Two blades sweep a 550 mm circle under a mower's deck, and this skirt has to contain the stones that they throw. From the crankshaft, with y rearward and z up from the cutting plane, the deck's top plate closes it at z 108. ISO 5395 wants the guard to reach below the blades. The front stays open for grass, behind chains on an M8 rod at y −362, z 91, which is fitted from the front with its chains already on. Clippings must leave at the rear, where a chute welded to the skirt covers the opening and turns them to the ground. Frame legs limit the half-width to 277 mm ahead of y −158, and side walls to 297 mm behind that. Build 600 a year for wet, abrasive work.

A guard with few joints is the aim, so the skirt is one strip of 3 mm S235, about 1.7 m long and 111 mm high. Eight bends carry it round the blades, folded from the ends inward so that the finished sides don't foul the press.

Its lower edge is 3 mm below the cutting plane. The sides stand at x ±286 beside the cutter, which leaves 8 mm between blade tip and steel and 11 mm to the side walls. Toward the front they draw in to ±272 and pass the frame legs with 5 mm.

The rear outlet is 190 × 50 mm. It starts 30 mm above the cutting plane, so the wall is unbroken where the blades throw hardest.

Near the front edges, slots 9 mm wide are open to the front. The chain rod slides in fully threaded, which spares threading the chains inside the deck.

CAD program (CadQuery, mm):

```python
"""Deck skirt. Its lower edge at z = 0."""

import math
import cadquery as cq

CLEAR = {3: 3.4, 4: 4.5, 5: 5.5, 6: 6.6, 8: 9, 10: 11, 12: 13}  # clearance holes
SHEET_EDGE = 0.35  # cut edges of pieces too large for the tumbler are brushed back so far, in the flat
CUT_LOW, CUT_HIGH = 10, 180
CUT_Z, DECK_TOP, DECK_T, DECK_BEND = (CUT_LOW + CUT_HIGH) / 2, 206, 3, 3
SKIRT_Z = CUT_Z - 3  # the skirt reaches under the blades, ISO 5395
MOUTH_Y = -375
MOUTH_HALF = 272
DECK_HALF, FLARE_Y = 286, (-130, -50)
DECK_CORNER = DECK_HALF * math.tan(math.radians(22.5))
CHAIN_AT = (-362, 186)
OUTLET_W, OUTLET_Z = 190, (125, 175)  # above the cutter; the skirt is unbroken in the blades' plane


def folded(t, height, *points):
    """A folded sheet, standing on its section. The points run along one face with the metal on their left; a bend is (u, v, inner radius)."""
    at = [cq.Vector(*p[:2]) for p in points]
    ways = [(b - a).normalized() for a, b in zip(at, at[1:])]
    near, far = [], []
    for p, here, a, b in zip(points, at, [ways[0], *ways], [*ways, ways[-1]]):
        there = here + cq.Vector(-(a + b).y, (a + b).x) * (t / (1 + a.dot(b)))
        radii = ((), ()) if len(p) < 3 else ((p[2] + t,), (p[2],)) if a.cross(b).z > 0 else ((p[2],), (p[2] + t,))
        near.append((here.x, here.y, *radii[0]))
        far.append((there.x, there.y, *radii[1]))
    corners = [*near, *far[::-1]]
    sheet = cq.Workplane("XY").polyline([c[:2] for c in corners]).close().extrude(height)
    for u, v, *radius in corners:
        if radius:
            sheet = sheet.edges(cq.selectors.NearestToPointSelector((u, v, height / 2))).fillet(radius[0])
    return sheet


def both_halves(*points):
    """Corners on one side of u = 0, followed by their mirror images."""
    return [*points, *((-p[0], *p[1:]) for p in reversed(points))]


DECK_PLAN = [(MOUTH_HALF, FLARE_Y[0]), (DECK_HALF, FLARE_Y[1]), (DECK_HALF, DECK_CORNER), (DECK_CORNER, DECK_HALF)]
brushed = SHEET_EDGE
height = DECK_TOP - DECK_T - SKIRT_Z

skirt = folded(DECK_T, height, *both_halves((MOUTH_HALF, MOUTH_Y + 3), *((*p, DECK_BEND) for p in DECK_PLAN)))

# the threaded chain bar slides in from the front; its nuts and washers clamp it in the slots
chain_slots = (
    cq.Workplane("YZ")
    .center((MOUTH_Y + CHAIN_AT[0]) / 2, CHAIN_AT[1] - SKIRT_Z)
    .slot2D(CHAIN_AT[0] - MOUTH_Y + CLEAR[8], CLEAR[8])
    .extrude(DECK_HALF, both=True)
)

# clippings leave here
outlet = (
    cq.Workplane("XZ", origin=(0, DECK_HALF, 0))
    .center(0, sum(OUTLET_Z) / 2 - SKIRT_Z)
    .rect(OUTLET_W, OUTLET_Z[1] - OUTLET_Z[0])
    .extrude(DECK_T)
    .edges("|Y")
    .fillet(12)
)

skirt = skirt.cut(chain_slots).cut(outlet)

# the rims: every edge but those across the sheet's thickness and those along the bends
skirt = (
    skirt.edges()
    .filter(lambda e: all(abs(e.Length() - length) > 1e-3 for length in (DECK_T, height)))
    .chamfer(brushed)
)

result = skirt
```
